Eleven cables and hoses rise through the hollow shaft of a robot's waist and twist below it as the robot turns. Just above the shaft they need a fixed holding point on the turning frame.

- Datum: the waist's axis, looking down, with angles anticlockwise.
- The bundle is gripped by a split rubber bush that fits a 64 mm hole on the axis and has an 8 mm wider collar on top.
- Two posts, 24 mm in diameter and 86 mm high, stand on the floor plate at radius 141 mm, at −65° and −20°.
- Their M12 x 120 bolts, with 2.5 mm washers, pass down through the posts and need at least 15 mm of thread in the floor plate.
- A belt pulley turns below, its top 27 mm under the posts' tops.
- Load: the cables' weight and twist, under 100 N.
- Needed: 60 a year.

Both posts stand on one side, so the part is a bracket that reaches about 130 mm from the line between them to the axis. With less than 100 N that is 13 N m at most, and strength doesn't decide anything.

The bolts decide the thickness. 120 mm less the post's 86, the washer's 2.5 and a 15 mm plate leaves 16.5 mm of thread, just over what is asked. It also gives the rubber bush a long seat, so the twisting bundle can't work it out.

The outline is a band drawn round three circles: 47 mm radius about the 64 mm hole, which leaves a 15 mm rim, and 20 mm radius about each 13.5 mm bolt hole. Everything lies in one plane, so it is laser-cut from S235 with no bends, and stays wholly above the pulley.

The part in OpenSCAD (millimetres):

```openscad
// Bundle plate. Carries the cables where they leave the waist's hollow shaft.

$fn = 192;

CLEAR_12 = 13.5;
MOTOR_PLATE_T = 15;
BUNDLE_HOLE = 64;
BUNDLE_POST_PCD = 282;
BUNDLE_POST_ANGLES = [-65, -20];

eps = 0.01;

// Points on a pitch circle, at the angles given.
function on_circle(pcd, angles) = [for (a = angles) pcd / 2 * [cos(a), sin(a)]];

BUNDLE_POSTS = on_circle(BUNDLE_POST_PCD, BUNDLE_POST_ANGLES);

module holes(d, z0, z1, at = [[0, 0]]) {
    for (p = at)
        translate([p[0], p[1], z0 - eps])
            cylinder(d = d, h = z1 - z0 + 2 * eps);
}

difference() {
    linear_extrude(MOTOR_PLATE_T)
        hull() {
            circle(BUNDLE_HOLE / 2 + 15);
            for (p = BUNDLE_POSTS)
                translate(p) circle(20);
        }
    holes(BUNDLE_HOLE, 0, MOTOR_PLATE_T);
    holes(CLEAR_12, 0, MOTOR_PLATE_T, BUNDLE_POSTS);
}
```
